A spraying hexacopter clamps its six arm roots between two plates, 38 mm apart. This is the upper one, under the canopy. We need 200 a year.

Measured in mm from the body's centre, nose to -y:
- each root, at 0, 60, 120, 180, 240 and 300°, offers M4 threads 122, 148 and 174 out, 13 either side of its axis, and 5 mm locating pegs 112 and 184 out;
- lift pushes each root inward on this plate with 2.2 kN;
- leg screws, M4, come down through it at x ±104.5 and ±121.5, y ±51 and ±83;
- a post takes an M4 screw at (0, 173);
- a circuit board 120 square, with 8 mm corner chamfers, must lift out from below through the middle;
- the canopy's inner skin lies 4 mm inside a rim with corners (±78, ±186), (±122, ±161), (±139, ±112), (±167, ±64), (±200, ±25).

The board decides the middle. Its chamfered corners lie 79.4 mm from the centre, so a round opening of 164 mm lets it through with 2.6 mm to spare. A circle also has no corners where stress would gather, and it leaves 27 mm of metal to the nearest peg hole.

I laser cut the plate from 2 mm 7075-T6 and anodise it. Six screws clamp each root, and friction under them carries its 2.2 kN, about 370 N each. It only just does: tightened to 2 N·m, an M4 screw pulls with about 2.5 kN, which holds 375 N at a friction of 0.15. If the root slips, the inner peg meets its hole first, since it has 0.1 mm of play to a side and the screws have 0.25 mm. The peg's tip has a 0.5 mm chamfer, so it bears on 1.5 mm of the plate's thickness, with up to 293 MPa against a yield of about 500 MPa. Should the peg give, the screws come to bear too, at 46 MPa.

The edge follows the canopy's rim 6 mm inside it. That leaves about 2 mm to the inner skin, so the canopy drops on without scraping. The inner peg of each root has a 5.2 mm hole and the outer one a slot 7 mm long, which aim the root while the screw holes keep their clearance.

The model, in build123d:

```python
"""Top plate."""

from build123d import *

ARM_COUNT = 6
CLEAR = {3: 3.4, 4: 4.5, 5: 5.5}
LEG_X, LEG_Y = 108, 67  # where a leg's axis meets the bottom plate
PILLAR_X = 5
SOCKET_SCREWS = [(PILLAR_X + x, y) for x in (-8.5, 8.5) for y in (-16, 16)]
PLATE_T = 2
BODY_HALF = [(78, -186), (122, -161), (139, -112), (167, -64), (200, -25)]  # front right quarter of the canopy's rim
TOP_INSET = 6
OPENING_D = 164
ROOT_IN = 104
ROOT_SCREWS = [(x, y) for x in (18, 44, 70) for y in (-13, 13)]  # from the root's inner end
ROOT_PEGS, PEG_D, PEG_PLAY, PEG_SLOT = [(8, 0), (80, 0)], 5, 0.2, 7  # they aim the root in both plates: the inner in a hole, the outer in a slot
POST_Y = 173
CUT = Mode.SUBTRACT
HEADINGS = [Rot(0, 0, 360 * k / ARM_COUNT) for k in range(ARM_COUNT)]
SIDES = [Rot(0, 0, 0), Rot(0, 0, 180)]
HIPS = [side * Pos(LEG_X, y, 0) for side in SIDES for y in (-LEG_Y, LEG_Y)]


def body_outline(inset=0):
    right = BODY_HALF + [(x, -y) for x, y in BODY_HALF[::-1]]
    rim = Wire.make_polygon(right + [(-x, y) for x, y in right[::-1]])
    return Face(rim.offset_2d(-inset, Kind.INTERSECTION) if inset else rim)


def spots(frames, points):
    """Where these points of each frame lie in plan."""
    return [tuple((frame * Pos(*point)).position)[:2] for frame in frames for point in points]


ROOT_HOLES = spots([heading * Pos(ROOT_IN, 0) for heading in HEADINGS], ROOT_SCREWS)
SOCKET_HOLES = spots(HIPS, SOCKET_SCREWS)


def peg_seats():
    inner, outer = [ROOT_IN + x for x, _ in ROOT_PEGS]
    with BuildSketch() as seats:
        with PolarLocations(inner, ARM_COUNT):
            Circle((PEG_D + PEG_PLAY) / 2)
        with PolarLocations(outer, ARM_COUNT):
            SlotOverall(PEG_SLOT, PEG_D + PEG_PLAY)
    return seats.sketch


with BuildPart() as plate:
    with BuildSketch() as plan:
        add(body_outline(TOP_INSET))
        fillet(plan.vertices(), 5)
        Circle(OPENING_D / 2, mode=CUT)
    extrude(amount=PLATE_T, dir=(0, 0, 1))
    with Locations(*ROOT_HOLES, *SOCKET_HOLES, (0, POST_Y)):
        Hole(CLEAR[4] / 2)
    extrude(peg_seats(), PLATE_T, mode=CUT)

result = plate.part
```
